- Trailing arm for a robot's drive wheel, swinging ±8°.
- Datum: axle centre, y astern, z up.
- Pivot at y −116, z −54.5: two flanged bushes, 14 mm outside, 10 mm long, flanges 1.5 mm, between fork ears 31.4 mm apart.
- Axle: 16 mm with flats 14 mm apart, fitted from below and held by a plate with two M6 screws at y ±16. Peak torque 12 N m.
- A 22 mm coil spring stands over the axle, its foot at z 19.5. A second spring's shoe, 21 mm wide, presses at y −36, z 23.5.
- Rubber pads end the swing: one below at y 58, top at z −0.5; one above at y 42, underside at z 58.5.
- Tyre, 41 mm outboard: 200 N upward, 160 N sideways at the floor.
- 200 a year.

Bores, a notch and a pocket must sit true to each other, and 200 a year does not call for a forging die. So the arm is milled from 6061-T6. The fork, less two flanges and 0.4 mm of play, leaves a width of 28 mm.

The notch is 16.2 mm wide and open below, so the wheel drops out with its axle. Its mouth ends 0.5 mm above the axle's lower flat, so the plate clamps the axle and not the arm. A 23 mm pocket, 4 mm deep, locates the spring, with 12.5 mm of metal left above the axle.

The tail is sloped above and below by the 8° of swing, and lands flat on both pads.

The neck near the pivot is about 13 mm deep. Sideways, 160 N x 100 mm on 13 x 28² / 6 mm³ gives about 10 MPa, and twist about as much again, so stiffness and room set its size, not strength.

The part in CadQuery (millimetres):

```python
"""Arm. Built about the wheel's axle, whose upper flat lies in the notch."""

import math
import cadquery as cq


def tan(a):
    return math.tan(math.radians(a))


PITCH = {3: 0.5, 4: 0.7, 5: 0.8, 6: 1}  # ISO metric coarse
CHASSIS_Z = 67
CHASSIS_T = 12
CHASSIS_TOP = CHASSIS_Z + CHASSIS_T
DECK_Z = 160
WHEEL_D = 165
AXLE_Z, AXLE_D, AXLE_FLATS = WHEEL_D / 2, 16, 14
ARM_W = 28
ARM_TOP = 106
ARM_SWING = 8
PIVOT_Y = -116
PIVOT_Z = 28
PIVOT_BOSS = 11
BUSH_D = 14
CLAMP_PITCH = 32
CLAMP_L = 46
SPRING_Z = 102
SEAT_T = 4
ARM_SPRING = {"wire": 1.8, "outer": 22, "active_coils": 9, "free_length": 95, "fitted_length": DECK_Z - SEAT_T - SPRING_Z}
HELPER_Y = -36
PAD_T = 3
DROOP_Y = 58
BUMP_Y = 42
BUMP_L = 16


def tapped(body, spots, z, m, depth):
    """Blind threads, drilled two pitches deeper."""
    for d, length in ((m, depth), (m - PITCH[m], depth + 2 * PITCH[m])):
        body = body.cut(cq.Workplane("XY", origin=(0, 0, z)).pushPoints(spots).circle(d / 2).extrude(length))
    return body


def swung(y, z, angle):
    """A point of the side view, turned about the pivot."""
    dy, dz, a = y - PIVOT_Y, z - PIVOT_Z, math.radians(angle)
    return cq.Vector(
        PIVOT_Y + dy * math.cos(a) - dz * math.sin(a),
        PIVOT_Z - AXLE_Z + dy * math.sin(a) + dz * math.cos(a),
    )


def arm_side():
    """The tail is sloped below and above, to land flat on its two pads."""
    top, sole, pivot = ARM_TOP - AXLE_Z, 0.5 - AXLE_FLATS / 2, cq.Vector(PIVOT_Y, PIVOT_Z - AXLE_Z)
    root, tip = (swung(DROOP_Y + y, CHASSIS_TOP + PAD_T, ARM_SWING) for y in (-16, 16))
    hump = swung(BUMP_Y - 10, DECK_Z - BUMP_L - PAD_T, -ARM_SWING)
    throat = pivot + cq.Vector(16, PIVOT_BOSS)
    heel = cq.Vector(-CLAMP_L / 2 - 4, sole)
    back, shoulder = cq.Vector(HELPER_Y - 13, top), cq.Vector(16, top)
    nose = [
        pivot + cq.Vector(*corner)
        for corner in ((-PIVOT_BOSS, PIVOT_BOSS), (-PIVOT_BOSS, -PIVOT_BOSS), (8, -PIVOT_BOSS))
    ]
    tail = [root, tip, cq.Vector(tip.x, hump.y - (tip.x - hump.x) * tan(ARM_SWING)), hump]
    points = [*nose, heel, cq.Vector(-heel.x, sole), *tail, shoulder, back, throat]

    body = (
        cq.Workplane("YZ", origin=(-ARM_W / 2, 0, 0))
        .polyline([(p.x, p.y) for p in points])
        .close()
        .extrude(ARM_W)
        .edges("|X and <Y")
        .fillet(PIVOT_BOSS - 1)
    )
    corners = [
        body.edges("|X").edges(cq.selectors.NearestToPointSelector((0, corner.x, corner.y))).val()
        for corner in (throat, heel, root, hump, shoulder, back)
    ]
    return body.newObject(corners).fillet(8)


sole = 0.5 - AXLE_FLATS / 2

# pivot bore, with a lead-in of 0.5 at both ends
arm = (
    arm_side()
    .cut(
        cq.Workplane("YZ", origin=(-ARM_W / 2, PIVOT_Y, PIVOT_Z - AXLE_Z))
        .circle(BUSH_D / 2)
        .extrude(ARM_W)
    )
    .edges(cq.selectors.RadiusNthSelector(0))
    .chamfer(0.5)
)

# axle notch
arm = arm.cut(
    cq.Workplane("XY", origin=(0, 0, sole))
    .rect(2 * ARM_W, AXLE_D + 0.2)
    .extrude(AXLE_FLATS / 2 - sole)
)

# clamp screws
arm = tapped(arm, [(0, way * CLAMP_PITCH / 2) for way in (1, -1)], sole, 6, 13)

# spring seat
arm = arm.cut(
    cq.Workplane("XY", origin=(0, 0, SPRING_Z - AXLE_Z))
    .circle((ARM_SPRING["outer"] + 1) / 2)
    .extrude(ARM_TOP - SPRING_Z)
)

result = arm
```
